- Stiffens the corner between a horizontal table and the upright cheek under it, in the tilting head of a casting extractor.
- Datum: tilt axis along x, machine centre.
- Table: underside at z = 35. It has a window out to y = 56, and screw heads from y = 80.
- Cheek: outer face at x = 63, reaching down to z = −80.
- Above the table two shafts slide in four bearings, at x = ±120 and y = ±55. When the arm pulls, each bearing pushes on the table with up to 4.5 kN along x, 71 mm above the table's underside, and 1.5 kN up or down.
- When the head tilts, a 30 mm washer sweeps along the cheek, out to y = 57.
- The places at −x and −y mirror these.
- 800 a year; each head has four, two to a cheek.

Position comes first. The washer sweeps out to y = 57 and the screw heads begin at 80, so the rib stands at y = 67. At 12 mm thick it fills 61 to 73 and clears both. Only 4 mm is left beside the washer, so the weld on that side must be ground back to a 3 mm leg where the washer passes. From y = 61 the rib also meets solid table, 5 mm beyond the window's edge.

Each bearing bends its corner at the cheek with 4.5 kN × 71 mm + 1.5 kN × 57 mm = 405 N m. A rib that carries this alone sees about 32 N/mm² on its 80 mm root. Stiffness matters more, since any give in this corner shows at the end of a long arm. Its upper leg is 80 mm, so it reaches x = 143 and passes under the shaft at 120.

The lower leg is also 80 mm, and the long edge slopes between them. Both tips end in 6 mm lands, which the weld can go round. It is laser cut from S235 and welded to cheek and table.

CAD program (OpenSCAD, mm):

```openscad
// Cheek rib. The origin is its square corner, midway through its thickness; on the head that is x = 63, y = 67, z = 35.

$fn = 96;

RIB_T = 12;
RIB_LEG = 80;
RIB_LAND = 6;

rotate([90, 0, 0])
    linear_extrude(height = RIB_T, center = true)
        polygon([
            [0, 0],
            [0, -RIB_LEG],
            [RIB_LAND, -RIB_LEG],
            [RIB_LEG, -RIB_LAND],
            [RIB_LEG, 0]
        ]);
```
